A round vacuum gripper has to hang under a robot's platform, but their hole patterns differ. This part joins them.

Datum: platform's underside, z = 0, on the common axis.
- Platform above: 12 mm thick, with a 22 mm centring hole and four M3 x 20 screws on a 31 mm square, put in from the top.
- Gripper below: body 63 mm across, light ring 64.5 mm, top face 58 mm, with four M4 threads 10 mm deep in that face on a 50 mm circle, at 45° to the platform's screws.
- The platform must lie flat on this part, and no screw may touch the gripper's face.
- Load: 5 kg and 100 N, both downward.
- Height is lost from the robot's lift, so keep it under 12 mm.
- One per robot, 300 a year.

Two sets of screws have to pass each other in one disc. The gripper is screwed on first, from above, with countersunk M4 heads that end 0.2 mm under the top face. The platform then lies flat over them, and its M3 screws go into threads in the disc.

Those screws reach 20 − 12 = 8 mm into it. At 9 mm thick the disc takes that full length and still keeps their tips 1 mm off the gripper, within the height allowed.

The part is round and has a centring pilot, so it is turned from aluminium bar, then drilled and tapped. The pilot is 21.9 mm across and 3 mm high, with a chamfer to find the platform's 22 mm hole. The outside is 63 mm, the same as the gripper's body, and stands out 2.5 mm all round over its 58 mm top face. The four M3 threads carry 149 N, about 37 N each.

CAD program (CadQuery, mm):

```python
"""Tool flange."""

import cadquery as cq

CLEAR = {3: 3.4, 4: 4.5, 5: 5.5, 6: 6.6, 8: 9.0}
SINK = 2.24  # head over thread of an ISO 10642 screw
PLATFORM_HOLE = 22
PLATFORM_SQUARE = 31
TOOL_D = 63
FLANGE_T = 9
FLANGE_PILOT = 3
TOOL_PCD = 50

FLANGE_PROFILE = [(PLATFORM_HOLE / 2 - 0.55, FLANGE_PILOT), (PLATFORM_HOLE / 2 - 0.05, FLANGE_PILOT - 0.5), (PLATFORM_HOLE / 2 - 0.05, 0),
                  (TOOL_D / 2 - 0.5, 0), (TOOL_D / 2, -0.5), (TOOL_D / 2, -FLANGE_T)]

flange = (
    cq.Workplane("XZ")
    .polyline([(0, FLANGE_PILOT), *FLANGE_PROFILE, (0, -FLANGE_T)])
    .close()
    .revolve(360, (0, 0, 0), (0, 1, 0))
    .copyWorkplane(cq.Workplane("XY"))
    .rarray(PLATFORM_SQUARE, PLATFORM_SQUARE, 2, 2)
    .hole(3)
    .copyWorkplane(cq.Workplane("XY"))
    .polarArray(TOOL_PCD / 2, 0, 360, 4)
    .cskHole(CLEAR[4], 4 * SINK + 0.4, 90)
)

result = flange
```
